On the outside of a battery cabinet's door, 209 mm above the pad, an air inlet needs a cover that lets air in and keeps driving rain off the filter mat behind it. The door's window is 338 x 69 mm, as is the mat, which is 17 mm thick and must be pressed against a panel on the door's inner face, 2 mm behind the outer one. From the window's middle, four M4 screws come through the door at ±181 across and ±32 up, and their ends stand out 4.5 mm. Air moves by natural draught only, and water that does get in must run out again. The site sees -10 to 35 °C, rain and dust, and nobody is there to look after it; we need 300 a year.

Rain is kept out by louvres that open downward. Eight of them, in two rows of four, are each 72 mm long and stand out 7 mm; together they open about 8 x 349 mm² = 28 cm². The turret forms them in the sheet itself, so 300 a year need no separate blades and no press tool.

The hood is a shallow pan of 1.5 mm galvanised sheet, 390 x 92 mm, bent on the brake, welded to the door along its top and sides, and then coated together with the door. It covers the screws' ends, which keeps driving rain off their threads.

Its depth of 16 mm sets the filter. Inside, 14.5 mm remain, and with the door's 2 mm that makes 16.5 mm for a 17 mm mat, which is thus held by a light squeeze. All louvres lie within the mat's outline, so the air goes straight into it. The bends are relieved by 3 mm at the corners, and the lower two let water out.

CAD program (CadQuery, mm):

```python
"""Low hood. The origin is the middle of its outer face, 16 in front of the door at the window's middle; y points up, z toward the door."""

import cadquery as cq

THIN = 1.5
CORNER_GAP = 0.2  # between flanges that meet
LOW_VENT = (-445, 209, 382, 84, 72, 86, 6, 11, 2, 2)
VENT_EDGE = 10
HOOD_DEEP, HOOD_LAP = 16, 4  # a louvred hood outside each vent holds its filter mat
LOUVRE_L, LOUVRE_W, LOUVRE_H, LOUVRE_PITCH = 72, 14, 7, (86, 22)  # rain louvres in the hoods
SIDES = (-1, 1)


def folded(plane, w, deep, t, length):
    """A sheet t thick with two flanges folded up. Its bends have an inside radius of t."""
    u = w / 2
    return (
        cq.Workplane(plane)
        .moveTo(-u, deep)
        .lineTo(-u, 2 * t)
        .tangentArcPoint((-u + 2 * t, 0), relative=False)
        .lineTo(u - 2 * t, 0)
        .tangentArcPoint((u, 2 * t), relative=False)
        .lineTo(u, deep)
        .lineTo(u - t, deep)
        .lineTo(u - t, 2 * t)
        .tangentArcPoint((u - 2 * t, t), relative=False)
        .lineTo(-u + 2 * t, t)
        .tangentArcPoint((-u + t, 2 * t), relative=False)
        .close()
        .extrude(length / 2, both=True)
    )


def pan(w, h, deep, t):
    """A sheet on z = 0 with four flanges folded up, relieved at the corners."""
    flanges = cq.Workplane("XY", origin=(0, 0, 2 * t))
    side_flanges = (
        flanges.pushPoints([(s * (w - t) / 2, 0) for s in SIDES])
        .rect(t, h - 2 * (t + CORNER_GAP))
        .extrude(deep - 2 * t)
    )
    end_flanges = (
        flanges.pushPoints([(0, s * (h - t) / 2) for s in SIDES])
        .rect(w - 2 * (t + CORNER_GAP), t)
        .extrude(deep - 2 * t)
    )
    return (
        folded("XZ", w, deep, t, h - 4 * t)
        .union(folded("YZ", h, deep, t, w - 4 * t))
        .union(side_flanges)
        .union(end_flanges)
    )


def louvre():
    ends = (
        cq.Workplane("XZ")
        .polyline([
            (LOUVRE_L / 2 - LOUVRE_H, -LOUVRE_H),
            (LOUVRE_L / 2, 0),
            (-LOUVRE_L / 2, 0),
            (-LOUVRE_L / 2 + LOUVRE_H, -LOUVRE_H),
        ])
        .close()
        .extrude(LOUVRE_W, both=True)
    )
    return (
        cq.Workplane("YZ")
        .polyline([(-LOUVRE_W / 2, 0), (-LOUVRE_W / 2, -LOUVRE_H), (LOUVRE_W / 2, 0)])
        .close()
        .extrude(LOUVRE_L / 2, both=True)
        .intersect(ends)
    )


vent = LOW_VENT

columns, rows = [round((size - 3 * VENT_EDGE) / pitch) for size, pitch in zip(vent[2:4], LOUVRE_PITCH)]
blade = louvre().val()
blades = (
    cq.Workplane("XY")
    .rarray(*LOUVRE_PITCH, columns, rows)
    .eachpoint(lambda spot: blade.moved(spot))
)

result = (
    pan(vent[2] + 2 * HOOD_LAP, vent[3] + 2 * HOOD_LAP, HOOD_DEEP, THIN)
    .union(blades)
    .cut(blades.translate((0, 0, THIN)))
)
```
